This board is the face of a shallow drawer. Origin: middle of its rear face; x right as seen from the front, y up.

The opening round it measures 238 x 35 mm and is centred on it. We want an even gap of about 0.75 mm. A leathercloth 0.5 mm thick will cover the face and edges, and must end flush with the box's front, 6.5 mm before your rear face.

Behind it, the drawer's own front wall is glued on. Two knobs are held by M3 screws from inside, at x = 71.5 either side, y = 0.

A 3 mm locking pin comes down from above at x = 82, its axis in your rear face. With it goes a brass keeper, 6 mm wide, whose leg reaches down to y = -5 and 1.9 mm into your side of the joint.

The knobs are pulled with some 10 N in use, and up to 50 N when the drawer is locked. 3,000 a year.

Stock 6 mm MDF plus the covering gives the 6.5 mm to the box's face, and it is flat and smooth enough that nothing shows through thin leathercloth. A router cuts outline, slot and holes in one setting.

The size follows from the opening: less 0.75 mm of gap and 0.5 mm of covering on each side, it is 235.5 x 32.5 mm. If the drawer slides with side play, the gaps left and right will shift by that much.

A slot in the rear face, 6.2 mm wide and 2 mm deep, takes the near half of the pin and the keeper's leg. It has a round lower end about y = -5 and runs out at the top edge, where the pin enters. With 4 mm of board left in front, it can't be seen from there.

Two 3.4 mm holes pass the knob screws, which clamp this board to the wall behind. The pull therefore does not rest on the glue alone.

The part in FreeCAD (millimetres):

```python
"""Drawer front."""

import FreeCAD as App
import Part
from FreeCAD import Vector

WIDTH = 264
SKIN = 0.5  # imitation leather and cloth
WALL, BOARD, THIN = 12, 6, 3  # stock sheets
FIT = 0.2
CORE_W = WIDTH - 2 * SKIN
INNER_W = CORE_W - 2 * WALL
BASE_Z = 4
RAIL_Z = 43
FLOOR_Z = BASE_Z + THIN
MOUTH_W, MOUTH_H = INNER_W - 2 * SKIN, RAIL_Z - FLOOR_Z - 2 * SKIN  # drawer opening, over the leather
MOUTH_Z = (FLOOR_Z + RAIL_Z) / 2
DRAWER_GAP, KNOB_X = 0.75, 71.5
FRONT_W, FRONT_H = MOUTH_W - 2 * (DRAWER_GAP + SKIN), MOUTH_H - 2 * (DRAWER_GAP + SKIN)
KNOB_CLEAR = 3.4
TRAY_H = 33
CELL = 37
CELLS = 4
DIVIDER_T = THIN + 2 * SKIN
GRID = CELLS * CELL + (CELLS - 1) * DIVIDER_T
PIN_X = (GRID + DIVIDER_T) / 2
NOTCH_T = 2
KEEPER_T = 6
KEEPER_FOOT_Z = 20
NOTCH_W = KEEPER_T + FIT


def pin_notch(x, y, depth=NOTCH_T):
    """A slot for the drawer pin and its keeper, in the face z = 0; it runs out toward +y from a round end about x, y"""
    r = NOTCH_W / 2
    left, right = Vector(x - r, y, 0), Vector(x + r, y, 0)
    top_left, top_right = Vector(x - r, y + TRAY_H, 0), Vector(x + r, y + TRAY_H, 0)
    outline = Part.Wire([
        Part.Arc(left, Vector(x, y - r, 0), right).toShape(),
        Part.LineSegment(right, top_right).toShape(),
        Part.LineSegment(top_right, top_left).toShape(),
        Part.LineSegment(top_left, left).toShape(),
    ])
    return Part.Face(outline).extrude(Vector(0, 0, depth))


front = Part.makeBox(FRONT_W, FRONT_H, BOARD, Vector(-FRONT_W / 2, -FRONT_H / 2, 0))
front = front.cut(pin_notch(PIN_X, KEEPER_FOOT_Z - MOUTH_Z))
for x in (-KNOB_X, KNOB_X):
    front = front.cut(Part.makeCylinder(KNOB_CLEAR / 2, BOARD, Vector(x, 0, 0)))

result = front
Part.show(result)
```
